An oven's aluminium closing plate hangs under a painted steel lid. Two distance pieces, one at each screw, set the gap between them: 22 mm from plate to lid. The plate reaches 240 °C, while the lid should stay near 60 °C, so as little heat as possible may pass.

An M3 screw runs through each piece from above into the plate and clamps with about 500 N. The pieces stand in 12 mm holes in a soft insulating pad. The plate itself weighs only 0.2 kg. We build 500 lids a year, which makes 1,000 pieces.

Heat flow decides this part. A tube of 303 stainless, 6 mm outside with a 3.4 mm bore, has a section of 19 mm². Over 22 mm and 180 K it passes 16 × 19 × 10⁻⁶/0.022 × 180 = 2.5 W. The same tube in aluminium would pass about 26 W. A ceramic would pass less still, but could crack under the screw.

The bore lets an M3 screw through freely, and leaves a 1.3 mm wall. Chamfers of 0.3 mm inside and out narrow the end faces to about 10 mm²; 500 N then presses with 48 MPa, which the aluminium plate bears.

Turning both ends gives square faces and the 22 mm length, so the plate hangs parallel to the lid. 303 is chosen because it cuts freely on the lathe.

The part in build123d (millimetres):

```python
"""Plate spacer."""

from build123d import *

SHEET = 1.5
BREAK = 0.4  # lead-in chamfer of turned pieces
PAN_Z = 368
PAN_UNDER = PAN_Z - SHEET
PAD_Z = 344.5


def outline(points, r=0, plane=Plane.XY):
    with BuildSketch(plane) as shape:
        Polygon(*points, align=None)
        if r:
            fillet(shape.vertices(), r)
    return shape.sketch


def turned(start, *steps, bore=(), edge=BREAK):
    """Revolves steps of (diameter, height at which it ends) from the height start, less a bore given alike; the four rims get a lead-in."""
    def side(rows, way):
        points, z = [], start
        for d, end in rows:
            points += [(d / 2, z), (d / 2, end)]
            z = end
        (r0, z0), (r1, z1) = points[0], points[-1]
        return [(r0 - way * edge, z0), (r0, z0 + edge), *points[1:-1], (r1, z1 - edge), (r1 - way * edge, z1)] if edge else points
    inner = side(bore, -1) if bore else [(0, start), (0, steps[-1][1])]
    revolve(outline(side(steps, 1) + inner[::-1], plane=Plane.XZ), Axis.Z)


d = 6
z = (PAD_Z, PAN_UNDER)
bore = 3.4

with BuildPart() as p:
    turned(z[0], (d, z[1]), bore=[(bore, z[1])], edge=0.3)

result = p.part
```
